An ultrasonic sensor looks out through the ABS shell of a cleaning robot, at the front and again at the rear. Design the ring that holds it and covers the edge of its hole. The sensor is a cylinder 18 mm across and 22 mm long behind the shell's outer face, and its front stands 1.8 mm proud of that face. The shell is 3 mm thick, with a round hole of 23.2 mm. Ring and sensor go in from opposite sides. The ring is seen, gets wiped and splashed, and should not catch on furniture; it may stand out by 3 mm at most. Yearly quantity: 3,000.

Ring and shell are both ABS, so they bond well and age alike. The ring is a plain body of revolution, moulded with a straight pull.

A sleeve 23 mm across passes through the shell's hole with 0.1 mm of room all round. It is 8 mm deep, so 5 mm of it stand behind the wall and keep the sensor square. The bore is 18.1 mm at the front and opens slightly toward the back, as the sensor enters from there; that also gives the draft. The bore has no stop, and 0.05 mm of room round the sensor at its narrowest, so the sensor is glued in: a bead of neutral-cure silicone round it at the sleeve's rear end holds it and keeps water from passing through the bore. Until the bead has set, a gauge laid on the flange, with a pad 0.2 mm high that enters the bore, keeps the sensor's face at its depth.

Outside, a flange of 31 mm hides the hole's edge and leaves nearly 4 mm all round for adhesive, which also keeps water out of the gap between sleeve and shell. It is 2 mm thick, so it stands just 0.2 mm above the sensor's face and takes the rubbing first. Its rim is bevelled down to 1 mm, so that furniture and cloths slide over it.

The part in build123d (millimetres):

```python
"""Sonar bezel."""

from build123d import *

SONAR_D = 18
SONAR_BEZEL = 31
SONAR_HOLE = 23


def outline(*corners):
    """A polygon; a corner (u, v, r) is rounded."""
    with BuildSketch() as sketch:
        Polygon(*[c[:2] for c in corners], align=None)
        for u, v, r in (c for c in corners if len(c) > 2 and c[2]):
            fillet(sketch.vertices().sort_by_distance((u, v, 0))[0], r)
    return sketch.face()


def turned(*profile, mode=Mode.ADD):
    """Revolves (radius, z) corners about z."""
    revolve(Plane.XZ * outline(*profile), Axis.Z, mode=mode)


bore, sleeve = SONAR_D / 2 + 0.05, SONAR_HOLE / 2
with BuildPart() as part:
    turned((bore, 2), (SONAR_BEZEL / 2 - 2, 2), (SONAR_BEZEL / 2, 1), (SONAR_BEZEL / 2, 0), (sleeve, 0), (sleeve - 0.1, -8), (bore + 0.1, -8), (bore, -1))

result = part.part
```
